The hand control of an outdoor wheelchair has a display window and seven keys in its flat top, and needs a cover that keeps rain out of the window and leaves the display readable. From the control's rear end, x forward, the cover lies in a recess 0.5 mm deep. Its edge runs 8.5 mm inside an outline with corners at (0, ±36), (70, ±37), (138, ±48) and (174, ±38), the last three rounded to 150, 60 and 22 mm, and stops at the rear on an arc of 72 mm radius about the datum. Keys of 10 mm stand at (81, ±16), (80, 0), (93, 0), (101, ±18) and (106, 0) and must move freely. The window is 18 × 52 mm, centred at (133, 0). 800 a year.

Clear polycarbonate film with adhesive on its back covers the window and seals it in one piece. At 0.5 mm in all, 0.375 mm of film on 0.125 mm of adhesive, it lies flush in the recess, so there is no edge for a glove to lift.

I cut it 0.3 mm smaller than the recess all round, so it drops in without buckling. The key holes are 10.8 mm, 0.4 mm clear of each key. The closest keys are 13 mm apart, which leaves 2.2 mm of film between their holes; that is narrow but carries no load. There is no hole at the display: the film runs over it, with about 10 mm or more of glued border round the window.

A laser would brown the edges of polycarbonate, so a flatbed plotter's knife cuts outline and holes together. At 800 a year that saves a die, and a changed key layout costs only a new file.

CAD program (OpenSCAD, mm):

```openscad
// Fascia.

$fn = 96;

CONTROL = [[0, -36], [70, -37], [138, -48], [174, -38], [174, 38], [138, 48], [70, 37], [0, 36]];
CONTROL_RADII = [20, 150, 60, 22, 22, 60, 150, 20];
KEYS = [[81, -16], [80, 0], [81, 16], [93, 0], [101, -18], [106, 0], [101, 18]];
KEY_D = 10;
FASCIA_X = 72;
FASCIA_INSET = 8.5;
FASCIA_T = 0.5;
PLAY = 0.3;
KEY_PLAY = 0.8;
ARC_STEPS = 32;

function left_normal(v) = [-v.y, v.x] / norm(v);

// The arc that rounds corner b between a and c, moved to the left by inset.
function corner(a, b, c, r, inset) =
    let (
        m = left_normal(b - a),
        n = left_normal(c - b),
        signed_r = sign(cross(m, n)) * r,
        centre = b + (m + n) * (signed_r / (1 + m * n)),
        start = atan2(m.y, m.x),
        turn = atan2(cross(m, n), m * n)
    )
    [for (i = [0 : ARC_STEPS])
        let (angle = start + turn * i / ARC_STEPS)
        centre - (signed_r - inset) * [cos(angle), sin(angle)]];

// A face inside an anticlockwise polygon with rounded corners.
module outline(points, radii, inset = 0) {
    count = len(points);
    polygon([
        for (i = [0 : count - 1])
            each corner(points[(i + count - 1) % count], points[i],
                        points[(i + 1) % count], radii[i], inset)
    ]);
}

module holes(places, d) {
    for (place = places)
        translate(place)
            circle(d = d);
}

module fascia_face(play = 0) {
    difference() {
        outline(CONTROL, CONTROL_RADII, FASCIA_INSET + play);
        circle(r = FASCIA_X + play, $fn = 360);
    }
}

linear_extrude(height = FASCIA_T)
    difference() {
        fascia_face(PLAY);
        holes(KEYS, KEY_D + KEY_PLAY);
    }
```
